One piece has to carry a piston's 5.75 mm stroke to three gripper jaws and move each 4 mm outward as it rises. Heights are from its lower end, at the bottom of the stroke.

- Piston: 12 mm socket, 5.05 mm deep. An M5 bolt enters 9.7 mm from below through a clearance hole, and air must not pass along it.
- Housing: 16 mm sealed bore from 12.3 to 23.3. Above it is a 30.5 mm pocket, roofed at 41.2.
- Jaws at -90, 30 and 150 degrees: their hooks lean outward going down, 35 degrees from the axis. Measured square to that slope from the axis at height 34.8, the hook lies from 2.95 to 5.34 and the heel begins at 8.46. The hook is 8 mm wide, the web between is 4 mm, and both end at height 30.8.
- Force: 483 N up, 362 N down.
- Greased once, for five million cycles.
- Assembly: lowered from above onto the waiting hooks.
- Yearly need: 1,200.

Rod and cam are one piece of 42CrMo4, so no joint lies between the guided rod and the ramps that centre the jaws. It is turned from bar, the ramps are milled, and head and rod are hardened. The rod is ground to 15.92 mm and hard chromed for its seal; a relief under the head gives the wheel run-out.

The head is 30 mm across and 11 mm high. Each ramp has a T-slot 8.4 mm wide with a 4.4 mm mouth, which leaves lips 3.0 mm thick. No wheel reaches under them, so they are milled to size with 0.12 mm of play, which costs about 0.15 mm of jaw travel on reversal.

The lips are loaded most with the jaws shut, when they hold only 4.8 mm of hook. The pull is 362 / 3 / sin 35° = 210 N over about 17 mm², or 12 MPa.

Each slot widens toward its lower end to find the hook. Three 4 mm holes in the top serve to carry the cam and hold it against the bolt's torque. The stem has an O-ring groove that stops air along the bolt.

The model, in CadQuery:

```python
"""Wedge cam. Its lower end is at z = 0; but FLOOR_Z, CAM_Z and CAM_TOP_Z are heights above the gripper's base, 12.7 mm further down, and SOCKET_Z is above the piston's foot."""

import math
import cadquery as cq

EDGE = 0.4  # broken edge
LEAD_IN = 0.8  # length of a lead-in that a seal passes
LEAD_IN_RISE = LEAD_IN * math.tan(math.radians(30))
DRILL_POINT = 140
RUN_OUT = 3  # pitches drilled beyond a blind thread
MOUTH = 0.3  # chamfer at the mouth of a tapped hole or a grip hole
ROUND_PLAY = 0.08  # of the rod in the housing's bore; 0.035 is left after both are coated
STEM_PLAY = 0.04  # of the cam's stem in the piston's socket; both stay bare
JAW_ANGLES = (-90, 30, 150)
LAND_ANGLES = tuple(angle + 60 for angle in JAW_ANGLES)
ROD_D = 16
WEDGE = 35  # degrees from the axis
FLOOR_Z = 5
SOCKET_D, SOCKET_Z = 12, 7.7
BOLT_D, BOLT_PITCH, BOLT_DEPTH = 5, 0.8, 11  # tightened to 4 N m with threadlocker
CAM_Z = FLOOR_Z + SOCKET_Z
CAM_TOP_Z = 47.5
CAM_H = CAM_TOP_Z - CAM_Z
CAM_D, CAM_HEAD_H = 30, 11
CAM_HEAD_Z = CAM_H - CAM_HEAD_H
ROD_FIT_D, STEM_D = ROD_D - ROUND_PLAY, SOCKET_D - STEM_PLAY
STEM_H = 5.2  # bottoms in the piston's socket
RELIEF_D, RELIEF_W = 15.2, 2  # run-out for the grinding wheel under the head
STEM_SEAL_ROOT, STEM_SEAL_W = 9.7, 2  # the O-ring groove's root diameter and width
STEM_SEAL_Z = 2.4
RAMP_FLOOR, LIP_IN, LIP_OUT = 2.7, 5.4, 8.4
RAMP_W, RAMP_MOUTH = 8.4, 4.4  # the T-slot cutter leaves the inside corners sharp
FUNNEL_AT, FUNNEL = 14, 15  # from so far down a ramp its T-slot widens by so many degrees a side, to find the hook
GRIP_HOLE_D, GRIP_HOLE_DEPTH, GRIP_HOLE_R = 4, 5, 10.5  # the cam is carried, clocked and held against its bolt's torque by these


def polar(radius, angle, z=0):
    return radius * math.cos(math.radians(angle)), radius * math.sin(math.radians(angle)), z


def point_length(d):
    return d / 2 / math.tan(math.radians(DRILL_POINT / 2))


def turned(points):
    """A turned piece; points are the (diameter, height) of its half section."""
    return cq.Workplane("XZ").polyline([(d / 2, z) for d, z in points]).close().revolve(360, (0, 0, 0), (0, 1, 0))


def groove(rim, root, middle, width):
    """A square groove's corners in a half section, going up."""
    return [(rim, middle - width / 2), (root, middle - width / 2), (root, middle + width / 2), (rim, middle + width / 2)]


def drilled(d, depth, mouth=0):
    """A blind hole below z = 0, with the drill's point."""
    rim = [(d + 2 * mouth, 0), (d, -mouth)] if mouth else [(d, 0)]
    return turned([(0, 0), *rim, (d, -depth), (0, -depth - point_length(d))])


def tapped(d, pitch, depth):
    """A blind tapped hole below z = 0."""
    core, core_depth = d - pitch, depth + RUN_OUT * pitch
    return turned([
        (0, 0), (d + 2 * MOUTH, 0), (d, -MOUTH), (d, -depth),
        (core, -depth), (core, -core_depth), (0, -core_depth - point_length(core))])


def funnel(width, start, angle, length):
    """The corners of a slot's lead-in, seen from above: it runs along x, and widens from start on."""
    wide = width / 2 + length * math.tan(math.radians(angle))
    return [(start, -width / 2), (start + length, -wide), (start + length, wide), (start, width / 2)]


def slope(origin, angle=0):
    """The plane square to a ramp: x runs across the ramp, y out of it, z down along it."""
    down = polar(math.sin(math.radians(WEDGE)), angle, -math.cos(math.radians(WEDGE)))
    return cq.Plane(origin, polar(1, angle + 90), down)


cam = turned([
    (0, 0), (STEM_D - 2 * EDGE, 0), (STEM_D, EDGE), *groove(STEM_D, STEM_SEAL_ROOT, STEM_SEAL_Z, STEM_SEAL_W), (STEM_D, STEM_H),
    (ROD_FIT_D - 2 * LEAD_IN_RISE, STEM_H), (ROD_FIT_D, STEM_H + LEAD_IN),
    (ROD_FIT_D, CAM_HEAD_Z - RELIEF_W), (RELIEF_D, CAM_HEAD_Z - RELIEF_W), (RELIEF_D, CAM_HEAD_Z),
    (CAM_D - 2 * EDGE, CAM_HEAD_Z), (CAM_D, CAM_HEAD_Z + EDGE), (CAM_D, CAM_H - EDGE), (CAM_D - 2 * EDGE, CAM_H), (0, CAM_H)])
cam = cam.cut(tapped(BOLT_D, BOLT_PITCH, BOLT_DEPTH).rotate((0, 0, 0), (1, 0, 0), 180))
for angle in LAND_ANGLES:
    cam = cam.cut(drilled(GRIP_HOLE_D, GRIP_HOLE_DEPTH, MOUTH).translate(polar(GRIP_HOLE_R, angle, CAM_H)))

# Three ramps, each a flat with a T-slot in it that ends in a funnel
t_slot = ((RAMP_W, RAMP_FLOOR, LIP_IN), (RAMP_MOUTH, LIP_IN, LIP_OUT))
for angle in JAW_ANGLES:
    ramp = slope((0, 0, CAM_H), angle)
    for width, low, high in (*t_slot, (CAM_D, LIP_OUT, CAM_D)):
        cam = cam.cut(cq.Workplane(ramp).center(0, (low + high) / 2).rect(width, high - low).extrude(CAM_D, both=True))
    floor = cq.Plane(ramp.origin, ramp.zDir, ramp.yDir)
    for width, low, high in t_slot:
        cam = cam.cut(
            cq.Workplane(floor).workplane(offset=low)
            .polyline(funnel(width, FUNNEL_AT, FUNNEL, CAM_HEAD_H)).close()
            .extrude(high - low))

result = cam
```
